Children will put fingers between a robot's head and its neck, and this cover, which turns with the head, has to keep them out while the head nods by 15 degrees either way. The datum is the underside of the bracket that carries the head: the nod axis runs across, 39 mm above it; the helmet's edge ahead and behind moves on a sphere of 76.5 mm radius round that axis and stays at least 40.5 mm from the middle at the sides; the bracket is 72 mm wide, and a gear of 31 mm tip radius turns on the nod axis 38 to 46 mm to one side. Below, a 42 mm spindle flange comes up to the bracket, and the collar has a well of 81 mm diameter with its floor at 59 mm; two 2.9 mm tapping screws reach 9 mm down from the bracket at (21, 15) and (-21, -15) mm. Make 300 a year.

A plain tube would leave a gap that opens and shuts as the head nods. A bowl centred on the nod axis doesn't. With 74 mm radius it stays 2.5 mm from the helmet's edge ahead and behind at every angle, too little for a finger. It is 78 mm wide with 2 mm walls, so the bracket has 1 mm of room on each side. Round the nod axis both side walls are cut away to a radius of 34 mm, which clears the gear by 3 mm.

Below the bowl a tube of 76 mm goes down 55 mm into the collar's well, with 2.5 mm around it and 4 mm under it. A 2 mm floor lies under the bracket, with a 42.6 mm hole for the spindle's flange and two 6 mm posts for the screws.

Bowl and tube open opposite ways and cross each other, which would make a costly mould for 300 a year. Sintered PA12 needs none, and is tough enough for knocks. It is smoothed and painted.

The model, in CadQuery:

```python
"""Neck cover. A tube that opens into a bowl round the nod axis, which keeps fingers out of the helmet at every angle."""

import math
import cadquery as cq

TRIM_WALL = 2
PILOT_D = 2.3
SMALL_BOSS_D = 6
NECK_D = 76
THROAT_R = 74
THROAT_WIDTH = 78
MODULE = 1
GEAR_TEETH = 60
BEAM_Z = 1159
BEAM_T = 3
BEAM_TOP = BEAM_Z + BEAM_T
NECK_HOUSING_LENGTH = 43
NECK_TOP = BEAM_TOP + NECK_HOUSING_LENGTH
SPINDLE_TOP = 1266
SPINDLE_FLANGE_D = 42
YOKE_Z = SPINDLE_TOP
NOD_Z = 1305
NECK_COVER_SCREWS = ((21, 15), (-21, -15))

height, axis = YOKE_Z - NECK_TOP - 6, NOD_Z - YOKE_Z


def bowl(wall):
    """The lower half of a ball round the nod axis, with flat sides."""
    r, x = THROAT_R - wall, THROAT_WIDTH / 2 - wall
    y = math.sqrt(r**2 - x**2)
    return (
        cq.Workplane("XY", origin=(0, 0, axis))
        .moveTo(-x, 0)
        .lineTo(x, 0)
        .lineTo(x, y)
        .threePointArc((0, r), (-x, y))
        .close()
        .revolve(180, (0, 0), (-1, 0))
    )


# room for the nod gear
gear_room = (
    cq.Workplane("YZ", origin=(0, 0, axis))
    .circle(MODULE * GEAR_TEETH / 2 + 4)
    .extrude(THROAT_WIDTH / 2, both=True)
)
neck = cq.Workplane("XY").circle(NECK_D / 2).extrude(-height)
bore = (
    cq.Workplane("XY", origin=(0, 0, -height))
    .circle(NECK_D / 2 - TRIM_WALL)
    .extrude(height - TRIM_WALL)
)
bosses = (
    cq.Workplane("XY", origin=(0, 0, -10))
    .pushPoints(NECK_COVER_SCREWS)
    .circle(SMALL_BOSS_D / 2)
    .extrude(9)
)
flange_hole = cq.Workplane("XY").circle((SPINDLE_FLANGE_D + 0.6) / 2).extrude(-3)
pilots = cq.Workplane("XY").pushPoints(NECK_COVER_SCREWS).circle(PILOT_D / 2).extrude(-10)

result = (
    bowl(0)
    .cut(bowl(TRIM_WALL))
    .cut(gear_room)
    .union(neck)
    .cut(bore)
    .union(bosses)
    .cut(flange_hole)
    .cut(pilots)
)
```
